Half of a gear case for a toy ball launcher. It must hold every shaft in true position by itself; the other half closes it, at x 4, and steadies the shafts' far ends. Places are (y, z) in mm from the toy's axis and the table; x runs across the toy.

- Gear pins, 2 mm: (22.0, 92.1) and (26.0, 81.1). Cam pin, 3 mm: (23.4, 51.0). Hammer pin, 3 mm: (-13, 30).
- Gears begin at x -13.
- Motor outside at (26.95, 102.7): can 20.1 mm across, 15.1 mm over its flats, 25 mm long, front boss 6.15 mm. It must not turn, and should go in without screws.
- Hammer spring: anchored at (8.5, 84), x -9.3, pulling 8 N.
- Rubber stop 16 x 8 x 5 mm, top at z 29.8, centred at y -23.5; takes 0.07 J a blow. A support lies below at z 22.9.
- Base bosses at x -21.5, y -27 and 43.5, tops at z 36, with 4.2 mm spigots.
- The hammer strikes out through the front, which must be open there.
- Slide switch, shared with the other half: 12.7 mm along x, 8 mm along y, 6.9 mm high, centred at x 0 and z 100. Its rear face is at y 54.95; there a fork on the toy's knob takes its lever. Its tags and their wires are at the front.
- Socket board, 1.6 mm thick, underside at z 54.9. It slides in from behind, and the toy's shell shuts it in. Its side tab begins at y 53 and reaches x -16.6.
- Thermal cut-out on the motor's upper flat: 5.4 mm wide, 2.4 mm thick, beginning 5 mm from the motor's front face.
- Two pairs of 1.1 mm wires, held on the outside.

Because this half alone sets the shaft positions, all four pins are pressed into it. Each hole is 0.03 mm under size over a 6 mm land, long enough to hold the pin square. Moulded ABS gives the tray, bosses and clips in one shot, with 1.6 mm walls.

The motor slips into a collar 10 mm deep whose flats match the can and stop it turning. Two hooks snap over its far end with 0.3 mm of play. Mould steel reaches through two windows in the wall to form them, so no slide is needed.

The spring's post is 3.4 mm thick, but a 6.4 mm shoulder rises to the eye's edge. The 8 N pull therefore bends the thin part over less than a millimetre.

The rubber stop pushes into a sleeve near the floor, directly above the support, so blows pass down instead of bending the wall.

Two slotted feet fit the base's spigots. Four ears with spigots take the other half's screws.

The model, in CadQuery:

```python
"""Left case. It is drawn lying down: the program's x, y and z are the toy's y, z and x, from the same origin."""

import math
import cadquery as cq

FINE_DRAFT = 0.6
SHUT_DRAFT = 3
CORNER_R, ROOT_R = 0.8, 0.5  # inside corners between walls, and roots of bosses and ribs
SCREW_L = 8
PILOT_D = 1.95
BOSS_D = 5.6
SCREW_FLOOR = 2
SCREW_FLANGE_D = 7
LEAD_IN, LOCATOR_D, LOCATOR_H, LOCATOR_PLAY = 0.4, 4.2, 1.6, 0.1  # spigots on screw bosses
LAP_PLAY = 0.15
SWITCH_Z = 100
PAD_Y = 59.6
FORK_H = 4
SWITCH_WALL = 1.4  # of its pocket in the gear case
JACK_Z = 63
CHAMBER_TOP = 91
FINE_CENTRES = 11.7
COARSE_CENTRES = 30.2
STAGE_X = -12.5
STAGE_STEP = 5.5
STACK_PLAY = 0.15
GEAR_HUB = 0.6
GEAR_PIN_D, PIVOT_PIN_D, PIN_GRIP, PIN_LAND = 2, 3, 0.03, 6  # pressed in the left half, a slip fit in the right
END_PLAY = 0.2
CASE_LEFT, CASE_SPLIT, CASE_WALL, EAR_D = -15, 4, 1.6, 6.6
CASE_OUTLINE = [(-38, 22.9), (36, 22.9), (50.4, 39), (50.4, 62), (40, 76), (40, 108), (33, 116), (20, 116), (4, 95), (4, 68), (-3, 50), (-12, 40), (-38, 38)]
CASE_MOUTH = [(-32, 34), (-8, 34), (12, 60), (12, 93), (-32, 93)]
CASE_EARS = {(-40.9, 30.5): 0, (45.4, 29): 138, (47.5, 70.7): 217, (9.7, 107.3): -37}  # each screw, and the way from it to the wall
CASE_FEET, CASE_FOOT_Z = [(-21.5, -27), (-21.5, 43.5)], 36  # the toy's x, y
PIVOT, CAM_DISTANCE, CAM_BEARING, TRAIN_BEARINGS = (-13, 30), 42, 30, (85, 110, 65)
LOBE_X = 4.6
ARM_W = 7
HUB_SPAN = (-5, 8.9)
PAD_SIZE = (16, 8, 5)
PAD_CENTRE = -23.5
PAD_GRIP = 0.4
SPRING_X = -9.3
SPRING_ANCHOR = (8.5, 84)
SPRING_POST_D = 3.4
EYE_SEAT_W = 1.2
MOTOR_D = 20.1
MOTOR_FLATS = 15.1
MOTOR_L = 25
MOTOR_BOSS_D = 6.15
MOTOR_COLLAR_H = 10
MOTOR_HOOK_W = 6
MOTOR_HOOK_REACH = 1.7
MOTOR_PLAY = 0.3
CUT_OUT_SIZE = (5.4, 2.4, 13.5)
CUT_OUT_FROM = 5
BOARD_T, BOARD_FRONT, BOARD_BACK, BOARD_TAB = 1.6, 50.9, 65, (53, 63.5)
WIRE_D, CLIP_H, CLIP_DEEP, CASE_CLIPS = 1.1, 7, 4, {"cells": (33, 58), "motor": (35, 75)}
SLIDE_SWITCH_L = 12.7  # body length along the travel
SLIDE_SWITCH_W = 6.9  # body width
SLIDE_SWITCH_H = 8  # body height, along the lever
SLIDE_SWITCH_LEVER = 4  # how far the lever stands out
DC_SOCKET_AXIS = 6.5  # the plug's axis above the board


def tan(degrees):
    return math.tan(math.radians(degrees))


def polar(radius, degrees, start=(0, 0)):
    return (start[0] + radius * math.cos(math.radians(degrees)), start[1] + radius * math.sin(math.radians(degrees)))


CASE_FLOOR = CASE_OUTLINE[0][1]
CAM_AT = polar(CAM_DISTANCE, CAM_BEARING, PIVOT)
PIN_B = polar(COARSE_CENTRES, TRAIN_BEARINGS[0], CAM_AT)
PIN_A = polar(FINE_CENTRES, TRAIN_BEARINGS[1], PIN_B)
MOTOR_AT = polar(FINE_CENTRES, TRAIN_BEARINGS[2], PIN_A)
MOTOR_TURN = TRAIN_BEARINGS[2] - 90
LEFT_FACE = CASE_LEFT - CASE_WALL
BOARD_Z = JACK_Z - DC_SOCKET_AXIS - BOARD_T
BOARD_EAR = (BOARD_Z - 5, BOARD_Z + BOARD_T + 5)
SLIDER_Y = PAD_Y - LAP_PLAY
SWITCH_Y = SLIDER_Y - 0.5 - SLIDE_SWITCH_LEVER  # the face that its lever stands on
CASE_FOOT_TOP = CASE_FOOT_Z + SCREW_FLOOR
PAD_TOP = PIVOT[1] - 0.2
STACK_X = STAGE_X - GEAR_HUB - STACK_PLAY
PINS = [  # place, diameter, start of the pin, face of its boss
    (PIN_A, GEAR_PIN_D, -22, STACK_X),
    (PIN_B, GEAR_PIN_D, -20, STACK_X + STAGE_STEP),
    (CAM_AT, PIVOT_PIN_D, -8.5, LOBE_X - END_PLAY),
    (PIVOT, PIVOT_PIN_D, -12.5, HUB_SPAN[0] - END_PLAY),
]


def turned(at, points):
    """A profile of (r, z) revolved about a line along z."""
    return cq.Workplane("XZ", origin=(*at, 0)).polyline(points).close().revolve(360, (0, 0, 0), (0, 1, 0))


def peg(at, root, tip, tip_d, draft=FINE_DRAFT):
    """A round boss or core pin along z, narrowing from its root to its tip."""
    r = tip_d / 2
    return turned(at, [(0, root), (r + abs(tip - root) * tan(draft), root), (r, tip), (0, tip)])


def chamfered_peg(at, root, tip, tip_d, lead=LEAD_IN):
    """A peg with a lead-in at its tip."""
    r, way = tip_d / 2, math.copysign(1, tip - root)
    return turned(at, [(0, root), (r + abs(tip - root) * tan(FINE_DRAFT), root), (r, tip - way * lead), (r - lead, tip), (0, tip)])


def bore(at, mouth, bottom, d, lead, land):
    """A hole down along z with a lead-in at its mouth, drafted down to a plain land."""
    r = d / 2 + (mouth - bottom - lead - land) * tan(FINE_DRAFT)
    return turned(at, [(0, mouth), (r + lead, mouth), (r, mouth - lead), (d / 2, bottom + land), (d / 2, bottom), (0, bottom)])


def drafted(outline, root, tip, draft=FINE_DRAFT):
    """An outline at the level of its root, narrowing toward its tip."""
    solid = outline.extrude(abs(tip - root), taper=draft)
    return (solid if tip > root else solid.mirror("XY")).translate((0, 0, root))


def coved(solid, root, radius=ROOT_R):
    """With a radius round its root, where it stands on a wall."""
    way = math.copysign(1, solid.val().Center().z - root)
    wall = cq.Workplane("XY", origin=(0, 0, root - way / 2)).box(400, 400, 1)
    foot = wall.union(solid).edges().filter(lambda e: abs(e.Center().z - root) < 0.01 and e.Length() < 100)
    return foot.fillet(radius).cut(wall)


def block(xs, ys, root, tip, draft=FINE_DRAFT):
    (x0, x1), (y0, y1) = xs, ys
    return drafted(cq.Workplane("XY").center((x0 + x1) / 2, (y0 + y1) / 2).rect(x1 - x0, y1 - y0), root, tip, draft)


def wire_clip(at, root, tip):
    """A forked post that pinches two wires, which run along x."""
    (x, y), bottom = at, tip + math.copysign(CLIP_DEEP, root - tip)
    slot = block((x - 3, x + 3), (y - WIRE_D / 2, y + WIRE_D / 2), tip, bottom)
    grow = abs(tip - root) * tan(FINE_DRAFT)
    return coved(block((x - 1.1 - grow, x + 1.1 + grow), (y - 2 - grow, y + 2 + grow), root, tip), root).cut(slot)


def case_outline():
    wire = cq.Wire.makePolygon([cq.Vector(x, y) for x, y in CASE_OUTLINE], close=True)
    return cq.Workplane("XY").add(wire.fillet2D(3, wire.Vertices())).toPending()


def case_room():
    return case_outline().offset2D(-CASE_WALL)


def case_ear(at, way):
    """A round-ended bar from a screw to the wall."""
    reach = BOSS_D / 2 + 0.6
    outline = cq.Workplane("XY").center(*polar(reach / 2, way, at)).slot2D(reach + EAR_D, EAR_D, way)
    return drafted(outline, CASE_SPLIT, CASE_SPLIT - SCREW_L + 1)


def over_board_ear():
    lean = (CASE_SPLIT - CASE_LEFT) * tan(SHUT_DRAFT) + 0.05
    return block((BOARD_FRONT - 1.5 - lean, BOARD_BACK + lean), (BOARD_EAR[0] - lean, BOARD_EAR[1] + lean), CASE_SPLIT, CASE_LEFT, SHUT_DRAFT)


def switch_pocket(grow):
    """The switch's room in this half, or the box round it."""
    long, deep, high = SLIDE_SWITCH_L, SLIDE_SWITCH_H, SLIDE_SWITCH_W
    back = max(y for y, z in CASE_OUTLINE if z > CHAMBER_TOP)
    ys = (back - CASE_WALL / 2 if grow else SWITCH_Y - deep - 0.1, SWITCH_Y + 0.1 + grow)
    return block(ys, (SWITCH_Z - high / 2 - 0.15 - grow, SWITCH_Z + high / 2 + 0.15 + grow), CASE_SPLIT, -(long / 2 + 0.05 + grow))


def switch_openings():
    """For the slider's fork behind, and for the tags and their wires ahead."""
    long, deep, high = SLIDE_SWITCH_L, SLIDE_SWITCH_H, SLIDE_SWITCH_W
    tags, end = SWITCH_Y - deep - 0.1 - SWITCH_WALL, -(long / 2 + 0.05)
    return [
        block((tags - 2, SWITCH_Y + 3), (SWITCH_Z - FORK_H / 2 - 0.9, SWITCH_Z + FORK_H / 2 + 0.9), CASE_SPLIT, end, SHUT_DRAFT),
        block((tags - 4.5, tags), (SWITCH_Z - high, SWITCH_Z + high / 2), CASE_SPLIT, end, SHUT_DRAFT),
    ]


def case_half():
    """The tray.
    The pins stand pressed in the left half. The right half finds them by its cones and is located by the two gear pins; the spigots of the four ears keep it from turning."""
    bosses, holes = [switch_pocket(SWITCH_WALL)], [switch_pocket(0), *switch_openings()]
    for at in CASE_EARS:
        bosses.append(chamfered_peg(at, CASE_SPLIT, CASE_SPLIT + LOCATOR_H, LOCATOR_D))
        holes.append(peg(at, CASE_SPLIT + LOCATOR_H, CASE_SPLIT - SCREW_L + 2, PILOT_D))
    for at, d, start, face in PINS:
        bosses.append(coved(peg(at, CASE_LEFT, face, d + (2.2 if d == GEAR_PIN_D else 3.4)), CASE_LEFT))
        holes.append(bore(at, face, start, d - PIN_GRIP, 0.25, PIN_LAND))
        if start < LEFT_FACE:
            bosses.append(coved(peg(at, LEFT_FACE, start - 1.2, d + 3.4), LEFT_FACE))
        else:
            holes.append(peg(at, LEFT_FACE, start - 1.5, d))
    # beside the first wheel only the far half of the second pin's boss goes on
    holes.append(block((0, 3), (-3, 3), STACK_X + STAGE_STEP, STACK_X).rotate((0, 0, 0), (0, 0, 1), TRAIN_BEARINGS[1]).translate((*PIN_B, 0)))
    for x, y in CASE_FEET:
        bosses.append(block((y - 5, y + 4), (CASE_FOOT_Z - 0.05, CASE_FOOT_TOP + 0.05), LEFT_FACE, x - SCREW_FLANGE_D / 2))
        slot_w = LOCATOR_D + LOCATOR_PLAY
        holes.append(cq.Workplane("XZ", origin=(y, CASE_FOOT_TOP + 1, x - 2.5)).slot2D(5 + slot_w, slot_w, 90).extrude(SCREW_FLOOR + 2))
    bosses.append(block((BOARD_FRONT - 1.5, BOARD_TAB[1]), BOARD_EAR, CASE_LEFT, LEFT_FACE, 0))  # a slotted ear: the board slides in from behind, and the shell shuts it in
    bosses.append(over_board_ear().intersect(block((BOARD_FRONT - 1.5, BOARD_FRONT - 0.15), (0, 100), CASE_LEFT, CASE_SPLIT)))
    holes.append(block((BOARD_TAB[0] - 0.05, BOARD_BACK), (BOARD_Z - 0.02, BOARD_Z + BOARD_T + 0.28), CASE_LEFT, LEFT_FACE, 0))

    half = drafted(case_outline(), CASE_SPLIT, LEFT_FACE)
    for at, way in CASE_EARS.items():
        half = half.union(case_ear(at, way))
    half = half.cut(drafted(case_room(), CASE_SPLIT, CASE_LEFT).faces("<Z").edges().fillet(CORNER_R))
    half = half.cut(drafted(cq.Workplane("XY").polyline(CASE_MOUTH).close(), CASE_SPLIT, CASE_LEFT, SHUT_DRAFT))
    for boss in bosses:
        half = half.union(boss)
    for hole in holes:
        half = half.cut(hole)
    return half


def motor_outline(grow):
    r, y = MOTOR_D / 2 + grow, MOTOR_FLATS / 2 + grow
    x = math.sqrt(r**2 - y**2)
    return (
        cq.Workplane("XY")
        .moveTo(-x, -y)
        .lineTo(x, -y)
        .threePointArc((r, 0), (x, y))
        .lineTo(-x, y)
        .threePointArc((-r, 0), (-x, -y))
        .close()
    )


def on_motor_seat(solid):
    return solid.rotate((0, 0, 0), (0, 0, 1), MOTOR_TURN).translate((*MOTOR_AT, LEFT_FACE))


def hook_taper(inner, tip):
    """A motor hook narrows toward its tip, and so does the steel under its barb."""
    start = CASE_WALL + CORNER_R
    half = MOTOR_HOOK_W / 2 + start * tan(SHUT_DRAFT)
    return block((inner, MOTOR_D), (-half, half), start, tip, SHUT_DRAFT)


def hook_windows():
    """The steel that forms the inside of the motor's two hooks."""
    seat = -MOTOR_L - MOTOR_PLAY
    steel = hook_taper(MOTOR_D / 2 - 3.5, seat).intersect(block((0, MOTOR_D / 2 + 0.4), (-MOTOR_HOOK_W, MOTOR_HOOK_W), CASE_WALL + CORNER_R, seat))
    return [on_motor_seat(steel.rotate((0, 0, 0), (0, 0, 1), turn)) for turn in (0, 180)]


pad_x, pad_y, pad_z = PAD_SIZE
floor, r = CASE_FLOOR + 0.8, MOTOR_D / 2
seat, barb = -MOTOR_L - MOTOR_PLAY, r - MOTOR_HOOK_REACH
hook = [(r, 0), (r + 2.7, 0), (r + 2, seat - 3.5), (r + 0.5, seat - 3.5), (barb, seat - 0.6), (barb, seat), (r, seat)]
hook = cq.Workplane("XZ").polyline(hook).close().extrude(5, both=True).intersect(hook_taper(0, seat - 4))
cradle = (
    coved(drafted(motor_outline(1.6), 0, -MOTOR_COLLAR_H), 0)
    .cut(drafted(motor_outline(0.15), -MOTOR_COLLAR_H, 0).faces(">Z").edges().fillet(ROOT_R))
    .cut(block((-20, 20), (-MOTOR_HOOK_W / 2 - 1.5, MOTOR_HOOK_W / 2 + 1.5), -MOTOR_COLLAR_H, 0))
    .cut(block((-CUT_OUT_SIZE[0] / 2 - 0.4, CUT_OUT_SIZE[0] / 2 + 0.4), (0, MOTOR_D), -MOTOR_COLLAR_H, 1 - CUT_OUT_FROM))
    .union(hook)
    .union(hook.rotate((0, 0, 0), (0, 0, 1), 180))
)

case = (
    case_half()
    .union(on_motor_seat(cradle))
    .union(chamfered_peg(SPRING_ANCHOR, CASE_LEFT, SPRING_X + 6, SPRING_POST_D, 2 * LEAD_IN))
    .union(coved(peg(SPRING_ANCHOR, CASE_LEFT, SPRING_X - EYE_SEAT_W / 2, SPRING_POST_D + 3), CASE_LEFT))  # the eye lies between this shoulder and the right half's sleeve
)
for at in CASE_CLIPS.values():
    case = case.union(wire_clip(at, LEFT_FACE, LEFT_FACE - CLIP_H))
case = (
    case.union(block((PAD_CENTRE - pad_y / 2 - 1.3, PAD_CENTRE + pad_y / 2 + 1.3), (floor, PAD_TOP + 1.3), CASE_LEFT, -ARM_W / 2 - 1))  # the pad's sleeve
    .union(block((PAD_CENTRE - pad_y / 2, PAD_CENTRE + pad_y / 2), (floor, PAD_TOP - pad_z + 0.02), -ARM_W / 2 - 1, CASE_SPLIT))
    .cut(block((PAD_CENTRE - pad_y / 2 + PAD_GRIP, PAD_CENTRE + pad_y / 2 - PAD_GRIP), (PAD_TOP - pad_z + 0.02, PAD_TOP - 1.5 * PAD_GRIP), -ARM_W / 2 - 1, CASE_SPLIT - pad_x))
)
for window in hook_windows():
    case = case.cut(window)
case = case.cut(peg(SPRING_ANCHOR, LEFT_FACE, SPRING_X - EYE_SEAT_W / 2 - CASE_WALL, SPRING_POST_D - 0.4))
case = case.cut(peg(MOTOR_AT, LEFT_FACE, CASE_LEFT, MOTOR_BOSS_D + 0.15, 0))

result = case
```
